At the tip of a drone's arm, this part carries an upright motor on a level 30 mm h9 tube. From the rotor's axis, the tube's end is 47 mm inboard, and a 3.1 mm hole in its top is 63 mm inboard. Motors of several makes must fit, with M3 or M4 screws on circles of 25 to 45 mm, put in from below. Their three leads, up to 4.5 mm thick, come out of the tube and rise to the motor on its inboard side. Proof thrust is 100 N upward. A broken tube must come out with hand keys. Mass at the tip counts most, and it works in rain. We need 1,200 a year.

A hollow box, open below, is light and lets a hand key reach the motor screws. I mill it from 6061-T6: a 2.5 mm motor face over 1.8 mm side walls, 69 mm across and 25 mm high, with six vents in each side.

Eight radial slots, 4.2 mm wide, cover circles from 25 to 45 mm, so one face fits all the motors. The 5.5 mm head of an M3 screw would bear on only 0.65 mm at each edge of a slot and sink in, so M3 screws need 7 mm washers. The inboard slot stops at a 31 mm circle, because a longer one would run into the window where the leads come up. An 18 mm bore brings them in from the tube. A shaking motor would chafe its leads through on sharp edges, so bore and window each have a 0.3 mm chamfer at both ends.

The tube sits 33 mm deep in a 30.05 mm bore. At its mouth, thrust makes 100 N × 80 mm = 8 N m. A 1.5 mm slit and an M3 pinch screw clamp it, and an M3 peg in the tube's hole sets the motor face level.

CAD program (build123d, mm):

```python
"""Motor pod."""

import math
from build123d import *

TUBE_D = 30  # the arm's tube
M3 = 3
M3_CLEAR = 3.4
SEAT_D = TUBE_D + 0.05  # for 30 mm tube, h9
SLEEVE_D = 34
LEAD_IN = 0.5
SLIT = 1.5
SLIT_SAW_D = 40  # the slit runs out on the saw's radius
SLIT_FLOOR = 13.5  # from the tube's axis
EAR_W, EAR_L, EAR_R = 12, 8, 2.5
EAR_OUT = 24.5  # tube axis to ear tip
PINCH_AT = 20.7  # tube axis to pinch screw
MILL_R = 4.2
PEG_SPOT_D = 6
PEG_SPOT_DEPTH = 0.3
POD_R, POD_TOP, POD_BOTTOM = 34.5, 13, -12
POD_WALL, POD_DECK = 1.8, 2.5
POD_BACK, POD_BACK_W, POD_BACK_WALL = -45, 39, 2.5
POD_WAIST, POD_WAIST_R = (-36, 21), 20
POD_MOUTH = -80
POD_SEAT_END, POD_WIRE_D = -47, 18
POD_EAR_X, POD_PEG_X, POD_SLIT_X = -74, -63, -60
MOTOR_HOLE_D = 12
MOTOR_SLOTS, MOTOR_SLOT_W = 8, 4.2
MOTOR_CIRCLES, MOTOR_SHORT_CIRCLE = (25, 45), 31  # M3 or M4 motor screws on circles of 25 to 45
POD_WINDOW = [(-42, 9.5, 2), (-23, 11, 2)]
BREAK = 0.3  # chamfer at both ends of the leads' bore and window, against chafing
VENTS, VENT_X, VENT_PITCH, VENT_W, VENT_H, VENT_Z = 6, 2.5, 6.5, 3.5, 17, 0
SLEEVE_R = SLEEVE_D / 2
SIDES = (1, -1)
BASE = (Align.CENTER, Align.CENTER, Align.MIN)


def polar(r, angle, across=0):
    a = math.radians(angle)
    return r * math.cos(a) - across * math.sin(a), r * math.sin(a) + across * math.cos(a)


def mirrored(corners):
    """Half an outline and its mirror image about the sketch's x axis."""
    return [*corners, *[(x, -y, *r) for x, y, *r in reversed(corners)]]


def rounded(corners, radius=0):
    """An outline through corners (x, y) or (x, y, corner radius)."""
    area = sum(a[0] * b[1] - b[0] * a[1] for a, b in zip(corners, [*corners[1:], corners[0]]))
    with BuildSketch() as outline:
        Polygon(*[c[:2] for c in (corners if area > 0 else corners[::-1])], align=None)
        for x, y, *own in corners:
            if r := own[0] if own else radius:
                fillet(outline.vertices().sort_by_distance((x, y, 0))[0], r)
    return outline.sketch


def slot(length, width, at, angle=0):
    with BuildSketch() as outline:
        with Locations(at):
            SlotOverall(length, width, rotation=angle)
    return outline.sketch


def slit(first, last):
    """The saw's cut along a clamp, between two places of its arbor."""
    middle = [(a + b) / 2 for a, b in zip(first, last)]
    return slot(math.dist(first, last) + SLIT_SAW_D, SLIT_SAW_D, tuple(middle), 0 if first[1] == last[1] else 90)


SAW_AT = SLIT_FLOOR + SLIT_SAW_D / 2


def ear(x):
    """A pinch ear under a sleeve, from the side."""
    return rounded([(x - EAR_L / 2, -SLIT_FLOOR), (x - EAR_L / 2, -EAR_OUT, EAR_R), (x + EAR_L / 2, -EAR_OUT, EAR_R), (x + EAR_L / 2, -SLIT_FLOOR)])


def pinch_hole(x, z):
    """Clearance in the ear on -y, M3 in the ear on +y."""
    with BuildPart() as hole:
        with Locations(Plane.XZ * Pos(x, z)):
            Cylinder(M3 / 2, EAR_W)
            Cylinder(M3_CLEAR / 2, EAR_W / 2, align=BASE)
    return hole.part


def seat(mouth, depth, d=SEAT_D, lead_in=LEAD_IN):
    """A bore with its lead-in; the mouth's normal points into it."""
    with BuildPart() as bore:
        with Locations(mouth):
            Cylinder(d / 2, depth, align=BASE)
            Cone(d / 2 + lead_in, d / 2, lead_in, align=BASE)
    return bore.part


def peg_hole(spot):
    """A spot face, and M3 through the sleeve under it."""
    with BuildPart() as hole:
        with Locations(spot):
            Cylinder(PEG_SPOT_D / 2, M3, align=BASE)
            Cylinder(M3 / 2, 2 * M3)
    return hole.part


PEG_R = SLEEVE_R - PEG_SPOT_DEPTH
POD_PEG = Pos(POD_PEG_X, 0, PEG_R)


def pod_outline(wall=0, back_wall=0):
    """Teardrop in plan; with walls, the hollow under the motor face."""
    (x, y), r = POD_WAIST, POD_R - wall
    touch = math.degrees(math.atan2(y - wall, x) - math.acos(r / math.hypot(x, y - wall)))
    back, half = POD_BACK + back_wall, POD_BACK_W / 2 - wall
    with BuildSketch() as outline:
        with BuildLine():
            Polyline(polar(r, touch), (x, y - wall), (back, half), (back, -half), (x, wall - y), polar(r, -touch))
            ThreePointArc(polar(r, -touch), (r, 0), polar(r, touch))
        make_face()
        fillet(outline.vertices().group_by(Axis.X)[1], POD_WAIST_R / (2 if wall else 1))
        if wall:
            fillet(outline.vertices().group_by(Axis.X)[0], MILL_R)
    return outline.sketch


def motor_slots():
    slots = []
    for k in range(MOTOR_SLOTS):
        angle = 360 / MOTOR_SLOTS * k
        inner, outer = MOTOR_CIRCLES[0] / 2, (MOTOR_SHORT_CIRCLE if angle == 180 else MOTOR_CIRCLES[1]) / 2
        slots.append(slot(outer - inner + MOTOR_SLOT_W, MOTOR_SLOT_W, polar((inner + outer) / 2, angle), angle))
    return slots


def pod_vents():
    return [slot(VENT_H, VENT_W, (VENT_X + (k - (VENTS - 1) / 2) * VENT_PITCH, VENT_Z), 90) for k in range(VENTS)]


def clamp_section():
    """A sleeve with the web that its pinch ear is cut from, along -y."""
    with BuildSketch() as section:
        Circle(SLEEVE_R)
        Rectangle(EAR_W, EAR_OUT, align=(Align.CENTER, Align.MAX))
        fillet([v for v in section.vertices() if abs(abs(v.X) - EAR_W / 2) < 1e-3 and v.Y > -SLEEVE_R], MILL_R)
    return section.sketch


def clamp_side(ear_at, first, last):
    """What stays of that section from the side: the sleeve, a flat spine and the ear."""
    with BuildSketch() as side:
        add(rounded(mirrored([(first, SLEEVE_R), (last, SLEEVE_R)])))
        add(ear(ear_at))
    return side.sketch


def clamp(ear_at, first, last):
    """A sleeve along x with its ear underneath."""
    with BuildPart() as sleeve:
        with BuildSketch(Plane.YZ.offset(first)):
            add(clamp_section())
        extrude(amount=last - first)
        with BuildSketch(Plane.XZ):
            add(clamp_side(ear_at, first, last))
        extrude(amount=SLEEVE_D, both=True, mode=Mode.INTERSECT)
        for s in SIDES:  # flats for the screw's head
            with Locations((ear_at, s * (EAR_W + SLEEVE_R) / 2, -(SLEEVE_R + EAR_OUT) / 2)):
                Box(EAR_L, SLEEVE_R, EAR_OUT - SLEEVE_R, mode=Mode.SUBTRACT)
    return sleeve.part


with BuildPart() as pod:
    with BuildSketch(Plane.XY.offset(POD_BOTTOM)):
        add(pod_outline())
    extrude(amount=POD_TOP - POD_BOTTOM)
    with BuildSketch(Plane.XY.offset(POD_BOTTOM)):
        add(pod_outline(POD_WALL, POD_BACK_WALL))
    extrude(amount=POD_TOP - POD_DECK - POD_BOTTOM, mode=Mode.SUBTRACT)
    with BuildSketch(Plane.XY.offset(POD_TOP)):
        Circle(MOTOR_HOLE_D / 2)
        add(motor_slots())
        add(rounded(mirrored(POD_WINDOW)))
    extrude(amount=-POD_DECK, mode=Mode.SUBTRACT)
    (back, *_), (front, half, _) = POD_WINDOW
    rims = [e for e in pod.edges().filter_by(Plane.XY) if back - BREAK < e.center().X < front + BREAK and abs(e.center().Y) < half + BREAK]
    chamfer(rims, BREAK)  # the window's edges on both faces
    with BuildSketch(Plane.XZ):
        add(pod_vents())
    extrude(amount=POD_R + 1, both=True, mode=Mode.SUBTRACT)
    add(clamp(POD_EAR_X, POD_MOUTH, POD_BACK))
    add(seat(Plane.YZ.offset(POD_MOUTH), POD_SEAT_END - POD_MOUTH), mode=Mode.SUBTRACT)
    for x, s in ((POD_SEAT_END, 1), (POD_BACK + POD_BACK_WALL, -1)):  # way for the motor leads, chamfered from both ends
        add(seat(Plane((x, 0, 0), z_dir=(s, 0, 0)), POD_BACK + POD_BACK_WALL - POD_SEAT_END, POD_WIRE_D, BREAK), mode=Mode.SUBTRACT)
    with BuildSketch(Plane.XZ):
        add(slit((POD_MOUTH, -SAW_AT), (POD_SLIT_X, -SAW_AT)))
    extrude(amount=SLIT / 2, both=True, mode=Mode.SUBTRACT)
    add(pinch_hole(POD_EAR_X, -PINCH_AT), mode=Mode.SUBTRACT)
    add(peg_hole(POD_PEG), mode=Mode.SUBTRACT)

result = pod.part
```
